Keep oil mist and splashes out of a robot wrist joint where its cover meets the housing. Both are round, 72 mm outside, and are cut on a plane tilted 20° to the axis; the cover's wall is 3 mm thick and the housing's 3.5 mm. The cover's wall has 1.5° of draft, so, seen square to the cut, its edge lies 0.45 to 0.5 mm inside the housing's all round. Hard stops hold the two faces 1 mm apart, with a little machining error. Three screws with 4.5 mm sleeves stand at radius 30.5 mm, and there is no groove. The cover comes off for service, and the yearly need is 1,800 seals.

The faces are flat and have no groove, so a flat ring of closed-cell foam seals them with little force. It is die cut from sheet with an adhesive back, and stays on the housing when the cover comes off.

A round wall cut at 20° has an elliptical face, so a round ring would miss it. The outer ellipse is 75.0 by 70.5 mm, set in 0.3 mm from the cover's edge, which with its draft measures only 75.7 by 71.1 mm there. Set in 0.3 mm from the housing's skin instead, at 76.0 by 71.4 mm, the foam would stand out 0.15 mm under the cover and show. The ring is at least 2.25 mm wide. The inner one is 70.2 by 66 mm and stays within the cover's wall. The sleeves end at radius 32.8 mm, just inside the ring, so it needs no holes.

At 1.5 mm free thickness the foam is squeezed by a third in the 1 mm gap, which takes up small errors of the faces.

The part in CadQuery (millimetres):

```python
"""Small cap gasket."""

import math
import cadquery as cq

CAP_WALL = 3
GASKET = 1.5
GASKET_INSET = 0.75  # from the housing's skin; this sets the foam 0.3 inside the drafted cap's edge

r = 36  # skin
slant = 20  # of the cap's seam


def gasket_radii(r, slant):
    """Half axes of the outer and the inner ellipse."""
    return [(y / math.cos(math.radians(slant)), y) for y in (r - GASKET_INSET, r - CAP_WALL)]


outer, inner = gasket_radii(r, slant)

result = cq.Workplane("XY").ellipse(*outer).ellipse(*inner).extrude(GASKET)
```
